The wrist of a boom hangs on two arms that straddle the end of its slide. This is the arm on the left. Datum is the tilt axis; forward is towards the tool, and the arm's inner face is 14 mm from the middle.

An 8 mm steel pin on the axis carries the wrist. A steel crank pin with a 9.08 mm shank, 8.1 mm long, sits 33 mm above the axis, enters from the inner face and must not turn or come loose. A pull of about 110 N, twice that at peak, acts on it 6 mm inside that face. The wrist plate's rear face is 36 mm ahead of the axis, with M4 screws coming through it 28 mm above and 8 mm below. The plate covers 12 mm outward from the inner face, and heights from −26 to +46 mm.

The wrist swings 47° each way. Keep it light. Ten a year.

Every gram here hangs at the end of the boom, and the forces are small. Acetal plate, milled to outline, is light and lets the pin turn without a bush.

A thickness of 10 mm stays inside the wrist plate's edge. It gives the crank pin a blind seat 8.5 mm deep from the inner face and leaves 1.5 mm closed outside. The seat is 9.0 mm for a press fit, with at least 6 mm of plastic around it.

On the 8 mm tilt pin the pressure is under 2 MPa: about 125 N on 8 × 10 mm.

The front edge is straight and 64 mm high, so the arm stands square on the plate. Two M4 threads, 14 mm deep, go into that edge 36 mm apart. The crank's 110 N × 33 mm = 3.6 Nm puts about 100 N on each. The rear corners are rounded, and the upper edge has a shallow dip between the crank seat and the plate.

The part in CadQuery (millimetres):

```python
"""Left lug."""

import cadquery as cq

PITCH = {2.5: 0.45, 3: 0.5, 4: 0.7, 5: 0.8, 6: 1, 8: 1.25, 10: 0.75, 12: 1, 16: 1.5}  # M10, M12 and M16 are fine threads
SIDES = (1, -1)
TILT_PIN_D = 8
CRANK = 33
ROLL_Y = 10
CRANK_SHANK = 9
CRANK_SEAT_L = 8.5
LUG_T = 10
LUG_SCREW_Y = 18
WRIST_AT = 36
LUG_OUTLINE = [(WRIST_AT, -18, 0), (WRIST_AT, 46, 0), (25, 46, 2), (21, 38, 4), (13, 38, 4), (10, 44, 4), (-11, 44, 8), (-13, -12, 12)]


def plate(corners, thickness):
    """A plate with its outline through (x, y, radius) corners."""
    body = cq.Workplane("XY").polyline([c[:2] for c in corners]).close().extrude(thickness)
    for x, y, r in corners:
        if r:
            body = body.edges(cq.selectors.NearestToPointSelector((x, y, thickness / 2))).fillet(r)
    return body


def tapped(mouths, size, depth):
    """Blind tapped holes, drilled two and a half pitches deeper than their thread."""
    thread = mouths.circle(size / 2).extrude(-depth)
    drill = mouths.circle((size - PITCH[size]) / 2).extrude(-(depth + 2.5 * PITCH[size]))
    return thread.union(drill)


def make_lug():
    pin = cq.Workplane("XY").circle(TILT_PIN_D / 2).extrude(LUG_T)
    crank_seat = cq.Workplane("XY").center(0, CRANK).circle(CRANK_SHANK / 2).extrude(CRANK_SEAT_L)
    screws = cq.Workplane("YZ", origin=(WRIST_AT, ROLL_Y, LUG_T / 2)).pushPoints(
        [(side * LUG_SCREW_Y, 0) for side in SIDES]
    )
    return plate(LUG_OUTLINE, LUG_T).cut(pin).cut(crank_seat).cut(tapped(screws, 4, 14))


result = make_lug()
```
